Screens an RJ45 plug from cable braid to jack, and passes the cable's pull to the plastic housing. Datum: x from the nose, z from the contact face; mm.
- Jack springs touch the sides, flush with the 11.68×6.60 nose.
- Housing: spigot 11.04×5.96, x 3.5 to 18.4. Side grooves z 1.5–3.4 run forward to shoulders at x 1.9. Below z 1.5 the nose reaches x 7.8. Floor pockets at y ±2.4, 3.0 wide, x 8.8 to 12.5, up to z 0.9.
- A latch 6.1 wide flexes above the roof, ahead of x 4.9.
- Boot: pushed on from behind, held by seats below the floor, x 16.2 to 17.5, from y ±0.7 outwards. Room behind x 25: 7.6×6.5, to x 31.
- Cable on z 3.3: jacket 5.5 to 6.2, braid folded back over it.
- Pull: 50 N along the cable.
- Closed by a hand tool; 2,000,000 a year.

Thin, conductive and foldable by a hand tool: that means brass strip, 0.3 thick, stamped in a progressive die and nickel plated. The seam stays open underneath.

Side fingers 1.7 high lie in the nose's grooves, and their tips hook round the shoulders. Two lances bent into the floor pockets back them up. Two catches, bent down at 25° and pointing forward, let the boot slide on and then hold it. The roof is cut back to x 4.9 under the latch.

The crimp is a hexagon, 5.0 across flats on the thinnest cable, with four claws that dig in under pull. A tongue alone would sit 2.65 off the cable's axis: 50 × 2.65 / 0.038 mm³ = 3,500 MPa in its neck. Two floor straps therefore pass through the crimp, and their ears bear on its rear edge. Each side takes about 25 N, or 33 MPa in the tongue. The ears see about 170 MPa and will bed in slightly; this needs a pull test. Side flaps close the screen. At a fold of 45° their ends would stand 0.47 off the braid of the thinnest cable and 0.12 off that of the thickest, so the hand tool folds them on until they press on it. They touch the thinnest at about 62° and are drawn at 65°, 0.06 into its braid; they touch the thickest at about 49°.

CAD program (FreeCAD, mm):

```python
"""Shield."""

import FreeCAD as App
import Part
from FreeCAD import Vector
from math import cos, pi, radians, sin, tan

PLUG_W, PLUG_H = 11.68, 6.6
KEY_W = 6.1
AXIS_Z = PLUG_H / 2
BROW_L = 3.5
BROW_Z = 3.4
BROW_R = 0.6
CHIN_L = 7.8
CHIN_Z = 1.5
PLAY = 0.02
RAMP_X = 4.9
SHEET, SLEEVE_R = 0.3, 1.2
FINGER_PLAY = 0.1  # at each edge, between chin and brow
FINGER_Z0, FINGER_Z1 = CHIN_Z + FINGER_PLAY, BROW_Z - FINGER_PLAY
HOOK_X, HOOK_Y, HOOK_R = 1.6, 4.9, 0.4
PORT_X, PORT_Y, PORT_L, PORT_R = 19.4, 2.5, 2.0, 0.2
SLEEVE_X, SEAM, NOTCH_W = 21.5, 0.1, KEY_W + 0.2
LANCE_X, LANCE_Y, LANCE_L, LANCE_W, LANCE_RISE, LANCE_GAP = 8.8, 2.4, 3.6, 2.6, 0.55, 0.35
CATCH_X, CATCH_L, CATCH_W, CATCH_RISE = 17.7, 1.5, 3.0, 25
FLAP_L, FLAP_H, FLAP_FOLD, ROOT_W = 3.3, 3.6, 65, 8.6
CRIMP_X, CRIMP_L, CRIMP_R, CRIMP_BEND = 25.5, 4.5, 0.3, 60
CRIMP_AF = 5.0  # closed on a 5.5 jacket with the braid folded back over it (5.8), a fifth of their area less; 5.6 on a 6.2 jacket
TOOTH_L, TOOTH_ROOT, TOOTH_TIP = 3.0, 2.3, 0.8
CLAW_X, CLAW_L, CLAW_W, CLAW_RISE = 28.5, 1.2, 1.3, 22
EAR_L, EAR_Y, EAR_R = 0.9, 2.4, 0.15
FINGER_X, CRIMP_END = HOOK_X + SHEET + HOOK_R, CRIMP_X + CRIMP_L
CRIMP_FLAT = (CRIMP_AF - 2 * CRIMP_R) * tan(radians(CRIMP_BEND / 2))
SIDES = (1, -1)


def across(x, z=AXIS_Z):
    """The plane square to the cable at x, with its origin at height z."""
    return App.Placement(Vector(x, 0, z), App.Rotation(Vector(1, 1, 1), 120))


def along(y):
    """The upright plane along the cable at y, facing -y."""
    return App.Placement(Vector(0, y, 0), App.Rotation(Vector(1, 0, 0), 90))


def placed(shape, placement):
    """A copy of the shape, moved by the placement."""
    shape = shape.copy()
    shape.Placement = placement.multiply(shape.Placement)
    return shape


def prism(face, length, plane):
    """A face drawn in XY, laid in the plane and extruded along its normal."""
    return placed(face.extrude(Vector(0, 0, length)), plane)


def pair(face, z, height):
    """A face drawn in XY, extruded from z up by height, and its mirror image on the other side."""
    part = face.extrude(Vector(0, 0, height))
    mirrored = part.mirror(Vector(0, 0, 0), Vector(0, 1, 0))
    return [p.translated(Vector(0, 0, z)) for p in (part, mirrored)]


def rounded(corners):
    """An outline from corners (u, v) or (u, v, radius)."""
    bends = []
    for i, (u, v, *r) in enumerate(corners):
        corner = Vector(u, v, 0)
        if not r:
            bends.append([corner])
            continue
        radius = r[0]
        before = (Vector(*corners[i - 1][:2]) - corner).normalize()
        after = (Vector(*corners[(i + 1) % len(corners)][:2]) - corner).normalize()
        half = before.getAngle(after) / 2
        middle = (before + after).normalize()
        reach = radius / tan(half)
        bends.append([corner + before * reach, corner + middle * (radius / sin(half) - radius), corner + after * reach])
    edges = []
    for i, bend in enumerate(bends):
        edges.append(Part.LineSegment(bends[i - 1][-1], bend[0]).toShape())
        if len(bend) == 3:
            edges.append(Part.Arc(*bend).toShape())
    return Part.Face(Part.Wire(edges))


def both_sides(half):
    """Corners of a symmetric outline from those of its right half."""
    return half + [(-u, *rest) for u, *rest in reversed(half)]


def rectangle(width, height, *radius):
    """A centred rectangle, with its corners rounded if a radius is given."""
    return rounded(both_sides([(width / 2, -height / 2, *radius), (width / 2, height / 2, *radius)]))


def on_arc(center, radius, angle):
    """The point at an angle on an arc."""
    return center[0] + radius * cos(radians(angle)), center[1] + radius * sin(radians(angle))


def bent(center, radius, turn, straight):
    """The outline of sheet that leaves a side wall, turns by an angle round center and runs on by the vector straight."""
    outer = [Vector(*on_arc(center, radius + SHEET, 90 + a)) for a in (0, turn / 2, turn)]
    inner = [Vector(*on_arc(center, radius, 90 + a)) for a in (turn, turn / 2, 0)]
    tip = Part.makePolygon([outer[-1], outer[-1] + straight, inner[0] + straight, inner[0]])
    root = Part.LineSegment(inner[-1], outer[0]).toShape()
    return Part.Face(Part.Wire([Part.Arc(*outer).toShape(), *tip.Edges, Part.Arc(*inner).toShape(), root]))


def side_wall():
    """The flat of a side of the shield from the hook's bend back: finger and wall."""
    return [(BROW_L, PLUG_H - SLEEVE_R), (BROW_L, FINGER_Z1, BROW_R), (FINGER_X, FINGER_Z1), (FINGER_X, FINGER_Z0), (CHIN_L, FINGER_Z0), (CHIN_L, SLEEVE_R),
            (SLEEVE_X, SLEEVE_R), (SLEEVE_X, PLUG_H - SLEEVE_R)]


def crimp_edge(gap=0):
    """Where the crimp's tooth meets its fork, as (x, y). At the rear they meet midway, so that both straps' ears bear on the thickest cable too"""
    tip, root = TOOTH_TIP / 2 + gap, TOOTH_ROOT / 2 + gap
    edge = [(-CRIMP_L / 2, -TOOTH_L / 2), (-root, -TOOTH_L / 2), (-tip, TOOTH_L / 2), (tip, TOOTH_L / 2), ((tip + root) / 2, 0), (CRIMP_L / 2, 0)]
    return [(CRIMP_X + CRIMP_L / 2 + x, y + gap) for x, y in edge]


def strap_edge(gap):
    """The outer edge of a strap from its end forward, as (y, x). Its ear stands gap behind the crimp, with a relief at the root"""
    y, face = CRIMP_FLAT / 2, CRIMP_END + gap
    relief = [(y + 2.5 * EAR_R, face), (y + 1.5 * EAR_R, face + EAR_R, EAR_R), (y, face + EAR_R, EAR_R)]
    return [(EAR_Y, CRIMP_END + EAR_L, EAR_R), (EAR_Y, face, EAR_R), *relief, (y, CRIMP_X), (ROOT_W / 2, SLEEVE_X)]


def lanced(sheet, roots, length, width, rise):
    """The sheet with a barb lanced at each root, a place in its middle plane; the barb points to -x and rises toward +z"""
    slot = Part.makeBox(length, width, SHEET, Vector(-length, -width / 2, -SHEET / 2))
    bend = Part.makeCylinder(SHEET / 2 - 0.01, width, Vector(0, -width / 2, 0), Vector(0, 1, 0))
    barb = slot.rotated(Vector(0, 0, 0), Vector(0, 1, 0), rise)
    for root in roots:
        sheet = sheet.cut(placed(slot, root)).fuse(placed(barb, root)).fuse(placed(bend, root))
    return sheet


def sleeve(drop, rise, gap):
    """The shield without its hooks, lances, side flaps and crimp. Closing the crimp draws the tongue down by drop and the straps up by rise;
    the steeper straps shorten more than the tongue, which closes the gap at their ears."""
    # Roof with two ports, and floor; the seam and the openings for the lances lie underneath
    length = SLEEVE_X - BROW_L
    inside = prism(rectangle(PLUG_W - 2 * SHEET, PLUG_H - 2 * SHEET, SLEEVE_R - SHEET), length, across(BROW_L))
    port = rectangle(PORT_L, PORT_L, PORT_R).extrude(Vector(0, 0, SHEET))
    ports = [port.translated(Vector(PORT_X, s * PORT_Y, PLUG_H - SHEET)) for s in SIDES]
    opening_w = LANCE_W + 2 * LANCE_GAP
    openings = [
        Part.makeBox(LANCE_L + LANCE_GAP, opening_w, SHEET, Vector(LANCE_X, s * LANCE_Y - opening_w / 2, 0))
        for s in SIDES
    ]
    shell = prism(rectangle(PLUG_W, PLUG_H, SLEEVE_R), length, across(BROW_L))
    shell = shell.cut(inside)
    shell = shell.cut(prism(rectangle(PLUG_W, PLUG_H - 2 * SLEEVE_R), length, across(BROW_L)))
    shell = shell.cut(Part.makeBox(CHIN_L, PLUG_W, SLEEVE_R, Vector(0, -PLUG_W / 2, 0)))
    # The roof's edge is set back under the latch, so that the leaf never bears on it
    shell = shell.cut(Part.makeBox(RAMP_X, NOTCH_W, PLUG_H, Vector(0, -NOTCH_W / 2, 0)))
    for hole in ports + openings:
        shell = shell.cut(hole)
    # Side walls
    for y in (PLUG_W / 2, SHEET - PLUG_W / 2):
        shell = shell.fuse(prism(rounded(side_wall()), SHEET, along(y)))
    # The roof runs on as the crimp's tongue, and the floor as two straps that pass through the crimp. The cut edge of each strap's flat ear
    # bears square on the crimp's end, so that the cable's pull is shared above and below its axis
    end = CRIMP_END + EAR_L
    tongue = prism(
        rounded([(SLEEVE_X, PLUG_H), (SLEEVE_X, PLUG_H - SHEET), (CRIMP_X, PLUG_H - SHEET - drop), (CRIMP_X, PLUG_H - drop)]),
        ROOT_W,
        along(ROOT_W / 2),
    )
    straps = prism(
        rounded([(SLEEVE_X, 0), (CRIMP_X, rise), (end, rise), (end, rise + SHEET), (CRIMP_X, rise + SHEET), (SLEEVE_X, SHEET)]),
        ROOT_W,
        along(ROOT_W / 2),
    )
    outline = rounded([(x, y, *r) for y, x, *r in both_sides(strap_edge(gap))])
    outline = outline.extrude(Vector(0, 0, 2 * PLUG_H)).translated(Vector(0, 0, -PLUG_H))
    shell = shell.fuse(tongue.common(outline)).fuse(straps.common(outline))
    shell = shell.cut(Part.makeBox(2 * CRIMP_END, SEAM, PLUG_H, Vector(0, -SEAM / 2, -PLUG_H / 2)))
    # Two catches under the floor hold the boot
    roots = [App.Placement(Vector(CATCH_X, s * LANCE_Y, SHEET / 2), App.Rotation(Vector(1, 0, 0), 180)) for s in SIDES]
    return lanced(shell, roots, CATCH_L, CATCH_W, CATCH_RISE)


def crimp():
    """Hexagon on the cable's axis, closed tooth into fork; a claw on each slope bites through the braid into the jacket"""

    def hexagon(flats, radius):
        corners = flats / cos(pi / 6)
        outline = rounded([(*on_arc((0, 0), corners / 2, 60 * n), radius) for n in range(6)])
        return prism(outline, CRIMP_L, across(CRIMP_X))

    seam = rounded([*crimp_edge(), *reversed(crimp_edge(SEAM))]).extrude(Vector(0, 0, AXIS_Z))
    ring = hexagon(CRIMP_AF + 2 * SHEET, CRIMP_R + SHEET).cut(hexagon(CRIMP_AF, CRIMP_R)).cut(seam)
    slopes = [
        App.Placement(Vector(CLAW_X, 0, AXIS_Z), App.Rotation(Vector(1, 0, 0), n * CRIMP_BEND)).multiply(
            App.Placement(Vector(0, 0, -(CRIMP_AF + SHEET) / 2), App.Rotation())
        )
        for n in (-2, -1, 1, 2)
    ]
    return lanced(ring, slopes, CLAW_L, CLAW_W, CLAW_RISE)


# The straps only lie in the crimp: all their load passes through the ears
shield = sleeve(AXIS_Z - CRIMP_AF / 2 - SHEET, AXIS_Z - CRIMP_AF / 2 + PLAY, 0).fuse(crimp())

# Finger tips, hooked round the nose's shoulders after fitting
center = (FINGER_X, PLUG_W / 2 - SHEET - HOOK_R)
hook = bent(center, HOOK_R, 90, Vector(0, HOOK_Y - center[1], 0))
hooks = pair(hook, FINGER_Z0, FINGER_Z1 - FINGER_Z0)

# Two lances, staked into the housing's pockets after fitting
end = LANCE_X + LANCE_L
lance = rounded([(LANCE_X, 0), (end, LANCE_RISE), (end, LANCE_RISE + SHEET), (LANCE_X, SHEET)])
lances = [prism(lance, LANCE_W, along(s * LANCE_Y + LANCE_W / 2)) for s in SIDES]

# Side flaps, folded onto the braid with the crimp to close the screen; drawn as they press on the thinnest cable
center = (SLEEVE_X, PLUG_W / 2 - SHEET - CRIMP_R)
straight = FLAP_L - (CRIMP_R + SHEET / 2) * radians(FLAP_FOLD)
flap = bent(center, CRIMP_R, -FLAP_FOLD, Vector(*on_arc((0, 0), straight, -FLAP_FOLD)))
flaps = pair(flap, AXIS_Z - FLAP_H / 2, FLAP_H)

for part in hooks + lances + flaps:
    shield = shield.fuse(part)

result = shield.removeSplitter()
Part.show(result)
```
